Please design the tube that carries the upright drive shaft of a drilling head. Heights are from the housing's top face.

- Housing: M27 × 1 thread from -0.7 to -10, then a 26 H7 bore to -32. A shim under your part gives a seat at +0.3, from 27.2 to 29.6 across.
- Bearings: two pairs, 22 outside, at -14 to -2 and 15 to 27, with a loose spacer between their outer rings.
- A cap with an M27 × 1 internal thread covers 20 to 31. It must clamp all the outer rings downwards.
- Below, a gear hub 18 across turns up to -14.5.

The gear pushes up with 104 N and sideways with about 150 N. The part is tightened to 20 N m with a spanner and stands among wood dust in a 33 mm wide gap. Quantity: 1,200 a year.

All four bearings should share one straight seat, so a single 22 mm bore runs from a lip at -14 to the top. The lip is 1.5 thick with a 19.5 opening, which supports the outer ring and clears the turning hub by 0.75. The top is at 26, 1 mm below the upper bearing's face, so the cap lands on the bearing and not on the sleeve.

Below the flange come 5.8 mm of M27 thread and a 25.99 pilot, which centres the part better than a thread would. The flange is 30 across with flats at 28 for the spanner. Above it is a 25 mm waist, then the cap's thread from 18 to 26.

The wall is down to 1.5 at the waist, so I use C45 steel, turned, with the flats milled. Blackening adds only about a micron to the fits.

The part in FreeCAD (millimetres):

```python
"""Neck sleeve."""

import FreeCAD as App
import Part
from FreeCAD import Vector

HEIGHT = 51
AXIS_Z = 16
BREAK = 0.3
EDGE = 0.5
FINE = 1
NECK_M = 27
SHIM_SINK = 0.7
IN_OD = 22
IN_W = 6
MOUNT = 21
SLEEVE_SHORT = 1
SHIM_T = 1  # each shim is ground to the measured size, from 0.8 to 1.45, within 0.01
NECK_D = 30
FLANGE_H = 8
FLATS = 28
WAIST_D, WAIST_TOP = 25, 18
CAP_Z = 20
CAP_H = 11
CAP_TOP = 4
LIP_D, LIP_T, SPIGOT_THREAD, PILOT_D = 19.5, 1.5, 7.5, NECK_M - FINE - 0.01
APEX, FLANGE_Z = AXIS_Z - HEIGHT, SHIM_T - SHIM_SINK
LOWER, UPPER = APEX + MOUNT, CAP_Z + CAP_H - CAP_TOP - 2 * IN_W  # undersides of the bearing pairs
SLEEVE_FOOT, SLEEVE_TOP = LOWER - LIP_T, UPPER + 2 * IN_W - SLEEVE_SHORT
THREAD_RELIEF, THREAD_ROOT, LEAD_IN = 2, 1.5, 0.7  # width and undersize of thread reliefs, thread chamfers


def section(*corners):
    """Half section of a turned piece from (diameter, z) corners; a third number chamfers that corner."""
    points = [Vector(d / 2, 0, z) for d, z, *_ in corners]
    outline = []
    for i, (d, z, *size) in enumerate(corners):
        p = points[i]
        if size:
            for q in (points[i - 1], points[(i + 1) % len(points)]):
                outline.append(p + (q - p).normalize() * size[0])
        else:
            outline.append(p)
    return Part.Face(Part.makePolygon(outline + outline[:1]))


neck, relief = NECK_M - THREAD_ROOT, FLANGE_Z - THREAD_RELIEF
sleeve = section(
    (LIP_D, SLEEVE_FOOT), (PILOT_D, SLEEVE_FOOT, EDGE), (PILOT_D, -SPIGOT_THREAD - EDGE), (NECK_M, -SPIGOT_THREAD),
    (NECK_M, relief), (neck, relief), (neck, FLANGE_Z), (NECK_D, FLANGE_Z, BREAK), (NECK_D, FLANGE_H, EDGE),
    (WAIST_D, FLANGE_H), (WAIST_D, WAIST_TOP), (NECK_M, WAIST_TOP, LEAD_IN), (NECK_M, SLEEVE_TOP, LEAD_IN),
    (IN_OD, SLEEVE_TOP, BREAK), (IN_OD, LOWER), (LIP_D, LOWER)).revolve(Vector(0, 0, 0), Vector(0, 0, 1), 360)
for x in (-FLATS / 2 - NECK_D, FLATS / 2):
    sleeve = sleeve.cut(Part.makeBox(NECK_D, NECK_D, FLANGE_H, Vector(x, -NECK_D / 2, 0)))

result = sleeve
Part.show(result)
```
